A mower's belt shaft runs inside a fixed steel tube, 66.675 mm outside, which passes through the right side plate of the cutting head. Design the piece that holds this tube to the outer face of that plate.

Take the tube's axis as datum. The side plate is 7.94 mm thick and has four M8 threads at the corners of a 72 mm square about the axis. Its nearest edge is 65 mm from the axis. The tube must come out sideways with its shaft when the bolts are removed.

Belts pull on a pulley 82 mm out from the side plate's outer face with up to 1.5 kN, square to the axis. The other end of the tube has its own support. Expect chips, rain and constant vibration. We build 300 a year.

Pull times overhang is 1,500 × 0.082 = 123 N m. Shared by two bolts across the 72 mm square, that is about 850 N each, which is light work for M8. A plain flat flange is enough.

It is laser cut from 7.94 mm S355 and welded to the tube, which is of the same kind of steel, then powder coated with it. The bore is 66.875 mm, 0.2 mm over the tube, so the tube slides in and sits nearly central before welding.

The outline is a 100 mm square with 14 mm corners. That leaves 14 mm from each bolt's centre to the edges, and the corners reach just under 65 mm from the axis, so the flange bears on the side plate all round. Four 9 mm holes let the M8 bolts find their threads. When the drive is taken apart, flange, tube and shaft leave as one.

CAD program (CadQuery, mm):

```python
"""Tube flange."""

import cadquery as cq

HEAVY = 7.94
CLEAR = {3: 3.4, 4: 4.5, 5: 5.5, 6: 6.6, 8: 9, 10: 11, 12: 13.5, 14: 15, 16: 17.5}
TUBE_D = 66.675
TUBE_BOLTS = [(a * 36, b * 36) for a in (-1, 1) for b in (-1, 1)]


def holes(points, d):
    return cq.Workplane("YZ").pushPoints(points).circle(d / 2).extrude(HEAVY, both=True)


flange = (
    cq.Workplane("YZ")
    .rect(100, 100)
    .extrude(HEAVY / 2, both=True)
    .edges("|X")
    .fillet(14)
    .cut(holes([(0, 0)], TUBE_D + 0.2))
    .cut(holes(TUBE_BOLTS, CLEAR[8]))
)

result = flange
```
